- Closes the back of a lathe chuck against chips, keeps the grease in and stops the drive ring dropping back. 6,000 a year.
- Heights from the chuck's rear face, radii from its axis.
- Housing: 203 cavity; hub with 80 bore, end face at 17.5, outside 115, growing to 115.97 above 36; three M6 threads at radius 49, at 90°, 210° and 330°.
- Ring: flat rear land at 39, radius 59 to 72; teeth hang lower from 72 outward. It needs 0.1 of end float in all, 0.05 of it here.
- Three pinions at 270°, 30° and 150°, axes at 26: neck up to 17 thick inside radius 72, then a cone from 24.1 to 33.2 across at radius 99.
- A back plate's spigot reaches height 5. Bar of 70 passes through.
- Load: the ring's own 2 kg or so; tightening pushes it away.

With only the ring's weight to hold, strength doesn't matter here. Grey cast iron is cheap, turns cleanly and slides well against the steel ring. Sand casting forms plate and collar in one.

- **Plate:** 7 thick outside the collar, 12 inside it where it seats on the hub's end, and 202.6 across, so it drops into the cavity with 0.2 all round. It starts at 5.5, clear of the spigot.
- **Collar:** rises to 38.95, which gives the ring its 0.05. It runs from 117 to 132 across, inside the ring's teeth, with 2° of draft and a 3 mm fillet at its foot.
- **Notches:** three, 22 wide, let the pinion necks through the collar.
- **Pockets:** the pinions' large ends reach down to 9.4, below the plate's top at 12.5. Pockets 26 wide clear them by 0.4 and leave a 3.5 floor.
- **Screws:** three M6 cap screws in 6.5 deep counterbores. Their heads stay below the rear face.

The part in FreeCAD (millimetres):

```python
"""Cover. The solid's heights start at its own rear face, 5.5 above the chuck's."""

import FreeCAD as App
import Part
from FreeCAD import Vector
from math import cos, radians, sin, tan

JAW_ANGLES = (90, 210, 330)
PINION_ANGLES = (270, 30, 150)
HUB_END_Z = 17.5
PLAY = 0.05
PINION_Z = 26
SCROLL_BACK = 13
COVER_Z, COVER_D, COVER_BORE, COVER_T, COVER_EDGE = 5.5, 202.6, 81, 7, 0.5
COLLAR_BORE, COLLAR_D, COLLAR_DRAFT, COLLAR_FILLET = 117, 132, 2, 3
COVER_SEAT = HUB_END_Z - COVER_Z
COLLAR_H = PINION_Z + SCROLL_BACK - COVER_Z - PLAY
NOTCH_W, POCKET_W, POCKET_R, POCKET_FLOOR = 22, 26, 85, 3.5  # clear the pinions
COVER_SCREW_R, COVER_HOLE, COVER_SINK_D, COVER_SINK_H = 49, 6.6, 11, 6.5  # for ISO 4762 M6

ORIGIN, Z_AXIS = Vector(0, 0, 0), Vector(0, 0, 1)


def polar(radius, angle):
    return radius * cos(radians(angle)), radius * sin(radians(angle))


COVER_HOLES = [polar(COVER_SCREW_R, a) for a in JAW_ANGLES]

rim, foot = COVER_D / 2, COLLAR_D / 2 + (COLLAR_H - COVER_T) * tan(radians(COLLAR_DRAFT))
points = [(COVER_BORE / 2, 0), (rim - COVER_EDGE, 0), (rim, COVER_EDGE), (rim, COVER_T), (foot, COVER_T),
          (COLLAR_D / 2, COLLAR_H), (COLLAR_BORE / 2, COLLAR_H), (COLLAR_BORE / 2, COVER_SEAT),
          (COVER_BORE / 2, COVER_SEAT), (COVER_BORE / 2, 0)]
section = Part.Face(Part.makePolygon([Vector(x, 0, z) for x, z in points]))
cover = section.revolve(ORIGIN, Z_AXIS, 360)
foot_edges = [e for e in cover.Edges if isinstance(e.Curve, Part.Circle) and abs(e.Curve.Radius - foot) < 1e-4]
cover = cover.makeFillet(COLLAR_FILLET, foot_edges)

# Notches in the collar and pockets in the plate, for the pinions
notch = Part.makeBox(NOTCH_W, NOTCH_W, COLLAR_H, Vector((COLLAR_D - NOTCH_W) / 2, -NOTCH_W / 2, COVER_SEAT))
half, outside = POCKET_W / 2, rim + 1
pocket_end = Part.Arc(Vector(POCKET_R, half, POCKET_FLOOR), Vector(POCKET_R - half, 0, POCKET_FLOOR),
                      Vector(POCKET_R, -half, POCKET_FLOOR)).toShape()
pocket_sides = Part.makePolygon([Vector(POCKET_R, -half, POCKET_FLOOR), Vector(outside, -half, POCKET_FLOOR),
                                 Vector(outside, half, POCKET_FLOOR), Vector(POCKET_R, half, POCKET_FLOOR)])
pocket = Part.Face(Part.Wire([pocket_end] + pocket_sides.Edges)).extrude(Vector(0, 0, COVER_T))
for angle in PINION_ANGLES:
    cover = cover.cut(notch.rotated(ORIGIN, Z_AXIS, angle))
    cover = cover.cut(pocket.rotated(ORIGIN, Z_AXIS, angle))

for x, y in COVER_HOLES:
    cover = cover.cut(Part.makeCylinder(COVER_HOLE / 2, COVER_SEAT, Vector(x, y, 0)))
    cover = cover.cut(Part.makeCylinder(COVER_SINK_D / 2, COVER_SINK_H, Vector(x, y, 0)))

result = cover.removeSplitter()
Part.show(result)
```
